The lower body of a floor-scrubbing robot is also its clean-water tank, for at least 30 litres. From the floor under the drive axle (x right, y forward, z up, mm), it stands on a steel plate at z 215, held by M8 screws at x ±240 and y −32, 170 and 450, over 200 mm wheels and a brush deck. It surrounds a battery bay of x ±195 and y −168 to 375, open above and below. A dirty-water tank and a rack press on its top at z 390 with about 650 N. M6 screws hold the feet of the tank's two hinges at x ±113 and ±151, y −216 and −191, and the rack at (±238, 256) and (±90, 548). Water leaves into the bay by two G1/2 fittings at y −140, z 90, and enters at the nose by a G1 fitting at z 354. A float switch sits in a third G1/2 fitting on the bay's right side, at y −140, z 135. The body is also filled by hand through a 50 mm neck at (266, 0, 368), and vents and overflows through a 30 mm standpipe in its floor at (−76, 455). At the rear it leaves way for a 38 mm suction hose at x 0, y −196, a 44 mm drain hose at x −230, and a panel at y −220 that reaches up to z 332. It has to stay within 720 mm width and meets detergent and knocks; plan 300 a year.

The space left for water is a ring round the bay, with no straight way for a core to come out. Rotational moulding makes such a hollow body in one piece, without seams, and its tool suits 300 a year. HDPE takes detergent and knocks, but detergent cracks common grades where they stay strained, as round the screws; the powder must be a grade with high resistance to stress cracking.

The wall is 5 mm, and outer edges are rounded to 10 mm so that the powder melts to an even thickness. The bay's sides have 2° of draft, and the outer sides and the nose lean about 2°, to release from the mould. The rear face is upright; the cooling body shrinks away from it.

Behind the wheels the body reaches down to z 64. The outlets at z 90 thus sit near the lowest water, and little stays behind. Three grooves, 24 mm wide and 8 mm deep, stiffen both the top and the floor ahead of the bay.

Mouldings shrink unevenly, so all fitting holes and the countersunk seats for blind threaded inserts are drilled afterwards. Closed inserts also keep the screws from leaking.

The model, in build123d:

```python
"""Base."""

import functools
import math
from build123d import *

SIDES = (-1, 1)
X, Y, Z = Vector(1, 0, 0), Vector(0, 1, 0), Vector(0, 0, 1)
CUT = Mode.SUBTRACT
INSERT, INSERT_WALL, INSERT_HEAD = {6: (9, 16), 8: (11, 19)}, 2.5, 2  # blind nuts for the tanks: diameter and length; the polyethylene plug round each, and its countersunk head
BASE_WALL, BASE_EDGE, BASE_Z0, BASE_Z1 = 5, 10, 64, 390
BASE_HALF, BASE_LEAN, BASE_REAR, BASE_CROWN, BASE_REAR_R = 325, 13, -245, 1500, 120
BASE_FRONT, BASE_FRONT_R = 640, 200
FLOOR_Z, ARCH_Y, ARCH_R = 215, -115, 60  # underside over wheels and deck
BAY_HALF, BAY_Y, CORE_DRAFT = 195, (-168, 375), 2  # at the top; the bay widens downward
DOOR_HALF, DOOR_Y, DOOR_TOP, DOOR_R, DOOR_LEDGE = 188, -220, 334, 14, 18
BASE_SCREWS = [(s * 240, y) for s in SIDES for y in (-32, 170, 450)]
RIBS_X, RIB_W, RIB_DEPTH, RIB_END = (-152, 0, 152), 24, 8, 545
OUTLET_Y, OUTLET_Z, LOW_LEVEL_Z = -140, 90, 135
FILLER_AT, FILLER_D = (266, 0, 368), 50  # in a pocket that drains to the outside, under the dirty-water tank
COUPLING_Z, COUPLING_HOLE = 354, 38  # its float valve shuts at this level
OVERFLOW_AT = (-76, 455, FLOOR_Z)
OVERFLOW_D = 30
HOSE_X = -230
HOSE_LOW = 366
DRAIN_Y = -136
STRAP_W = 17.8
HINGE_X = 132
STRAP_SCREWS = (-216, -191)
STRAP_PITCH = STRAP_W + 0.9
RACK_SCREWS = [(s * x, y) for s in SIDES for x, y in ((238, 256), (90, 548))]


def aim(at, way, across=None):
    """A place whose z axis points the given way."""
    return Location(Plane(origin=at, x_dir=across, z_dir=way))


def slab(x, y, z, r=0, along=Axis.Z, mode=Mode.ADD, ends=0):
    """A block between two x, two y and two z; its edges along one axis (None: all) rounded, and the rims of its ends."""
    body = Solid.make_box(abs(x[1] - x[0]), abs(y[1] - y[0]), abs(z[1] - z[0]), Plane((min(x), min(y), min(z))))
    body = body.fillet(r, body.edges().filter_by(along) if along else body.edges()) if r else body
    add(body.fillet(ends, body.faces().filter_by(along).edges()) if ends else body, mode=mode)


def outline(corners, plane=Plane.XY):
    """A flat face through corners (u, v) or (u, v, radius)."""
    face = Face(Wire.make_polygon([c[:2] for c in corners]))
    for u, v, *r in corners:
        if r and r[0]:
            face = face.fillet_2d(r[0], [face.vertices().sort_by_distance((u, v, 0))[0]])
    return plane * face


def window(plane, w, h, r, depth, at=(0, 0), mode=CUT, draft=0):
    """A rounded rectangle, extruded from the plane."""
    with BuildSketch(plane) as sketch, Locations(at):
        RectangleRounded(w, h, r) if 2 * r < min(w, h) else SlotOverall(max(w, h), min(w, h), rotation=90 * (h > w))
    extrude(sketch.sketch, depth, dir=plane.z_dir, taper=draft, mode=mode)


def both(corners):
    """The right half of an outline, completed by its mirror image."""
    return [*corners, *((-c[0], *c[1:]) for c in corners[::-1] if c[0])]


def on_skin(body, start, way, across=None):
    """The place, facing outward, where a line from outside first meets a body."""
    point, normal = min(body.find_intersection_points(Axis(start, way)), key=lambda hit: (hit[0] - Vector(start)).length)
    return aim(point, normal if normal.dot(way) < 0 else -normal, across and across - normal * across.dot(normal))


def base_plan(z, w):
    lean = BASE_LEAN * (z - BASE_Z0) / (BASE_Z1 - BASE_Z0)
    half, front = BASE_HALF - lean - w, BASE_FRONT - lean - w
    with BuildSketch(Plane.XY.offset(z)) as plan:
        with Locations((0, BASE_REAR + BASE_CROWN)):
            Circle(BASE_CROWN - w)
        with Locations((0, front)):
            Rectangle(2 * half, 2 * BASE_FRONT, align=(Align.CENTER, Align.MAX), mode=Mode.INTERSECT)
        fillet(plan.vertices().group_by(Axis.Y)[-1], BASE_FRONT_R - w)
        fillet(plan.vertices().group_by(Axis.Y)[0], BASE_REAR_R - w)
    return plan.sketch


def flare(height):
    """What the draft of a core adds over that height."""
    return height * math.tan(math.radians(CORE_DRAFT))


def well(half, y, r, z0, z1, mode=CUT):
    """An opening in the base that has these sizes at z0, and widens toward z1."""
    grow = flare(abs(z1 - z0))
    window(Plane(origin=(0, sum(y) / 2, z1), x_dir=X, z_dir=Z * (z0 - z1)), 2 * (half + grow), y[1] - y[0] + 2 * grow, r + grow, abs(z1 - z0), mode=mode, draft=CORE_DRAFT)


def gateway(half, top, r, front, rim=0, mode=CUT):
    """An opening in the base's rear, drafted downward."""
    body = Solid.extrude(outline(both([(half + flare(top), 0), (half, top, r)]), Plane.XZ.offset(-front)), Y * (BASE_REAR - front - 10))
    add(body.fillet(rim, [e for e in body.edges().group_by(Axis.Y)[-1] if e.center().Z > 1]) if rim else body, mode=mode)


@functools.cache
def base_core():
    """The base, less one edge radius all round."""
    w = BASE_EDGE
    with BuildPart() as core:
        loft([base_plan(BASE_Z0 + w, w), base_plan(BASE_Z1 - w, w)], ruled=True)
        slab((-400, 400), (ARCH_Y - w, 900), (-100, FLOOR_Z + w), ARCH_R + w, Axis.X, CUT)
        gateway(DOOR_HALF + w, DOOR_TOP + w, DOOR_R + w, DOOR_Y + w, 1.5 + w)  # rebate of the rear panel
        gateway(DOOR_HALF - DOOR_LEDGE + w, DOOR_TOP - DOOR_LEDGE + w, 10 + w, 0)
        well(BAY_HALF + w, (BAY_Y[0] - w, BAY_Y[1] + w), 12 + w, BASE_Z1, BASE_Z0)
        well(24 + w, (DOOR_Y + 3 - w, 0), 22 + w, DOOR_TOP - DOOR_LEDGE, BASE_Z1)  # way for the suction hose
        slab((HOSE_X - 26 - w, HOSE_X + 26 + w), (-300, BAY_Y[0] + 10), (HOSE_LOW - 26 - w, 500), 25 + w, Axis.Y, CUT)  # pocket for the drain hose
        slab((HOSE_X - 26 - w, 0), (BAY_Y[0] - w, DRAIN_Y + 32 + w), (HOSE_LOW - 26 - w, 500), 25 + w, Axis.Y, CUT, 3 + w)
        slab((FILLER_AT[0] - 40 - w, 400), (FILLER_AT[1] - 55 - w, FILLER_AT[1] + 55 + w), (FILLER_AT[2] - w, 500), 6 + w, None, CUT)
        for x in RIBS_X:  # grooves stiffen the top and the floor
            for z in ((BASE_Z1 - RIB_DEPTH - w, 500), (0, FLOOR_Z + RIB_DEPTH + w)):
                slab((x - RIB_W / 2 - w, x + RIB_W / 2 + w), (BAY_Y[1] - 60, RIB_END + w), z, 7 + w, None, CUT)
    return core.solid()


@functools.cache
def base_skin(w):
    return offset(base_core(), BASE_EDGE - w, kind=Kind.ARC, mode=Mode.PRIVATE)


STRAPS = [(s * HINGE_X + k * STRAP_PITCH, k) for s in SIDES for k in (-1, 0, 1)]  # three straps to a hinge; the middle one is on the dirty-water tank, the others are screwed to the base
FOOT_SCREWS = [(x, y, BASE_Z1) for x, k in STRAPS if k for y in STRAP_SCREWS]
FLOOR_INSERTS = [aim((*p, FLOOR_Z), -Z) for p in BASE_SCREWS]
TOP_INSERTS = [aim((*p[:2], BASE_Z1), Z) for p in FOOT_SCREWS + RACK_SCREWS]


@functools.cache
def base_ports():
    """Places of the spin-welded fittings and the level switch, and their holes."""
    nose = Plane(on_skin(base_skin(0), (0, 700, COUPLING_Z), -Y))

    def in_bay(s, z):
        return aim((s * (BAY_HALF + flare(BASE_Z1 - z)), OUTLET_Y, z), (-s, 0, -flare(1)), (-s * flare(1), 0, 1)), 24

    return {"filler": (Pos(FILLER_AT), FILLER_D), "coupling": (aim(nose.origin, nose.z_dir, X.cross(nose.z_dir)), COUPLING_HOLE), "overflow": (aim(OVERFLOW_AT, -Z), OVERFLOW_D),
            "left outlet": in_bay(-1, OUTLET_Z), "right outlet": in_bay(1, OUTLET_Z), "level": in_bay(1, LOW_LEVEL_Z)}


def base_holes():
    """Diameter, mouth and way in of each hole that is drilled after moulding."""
    return [(d, at.position, -Plane(at).z_dir) for at, d in base_ports().values()]


def drill_wall(holes, wall):
    add([Solid.make_cylinder(d / 2, wall + 6, Plane(origin=Vector(at) - way * 3, z_dir=way)) for d, at, way in holes], mode=CUT)


def plug_d(d):
    return INSERT[d][0] + 2 * INSERT_WALL


def insert_holes(d, places, wall):
    """Countersunk seats of the spin-weld inserts; drilled in one jig, so that the tank's shrinkage doesn't move them."""
    with Locations(*places):
        CounterSinkHole(plug_d(d) / 2, plug_d(d) / 2 + INSERT_HEAD, wall + 2, 90)


with BuildPart() as base:
    add(base_skin(0))
    add(base_skin(BASE_WALL), mode=CUT)
    drill_wall(base_holes(), BASE_WALL)
    insert_holes(8, FLOOR_INSERTS, BASE_WALL)
    insert_holes(6, TOP_INSERTS, BASE_WALL)

result = base.part
```
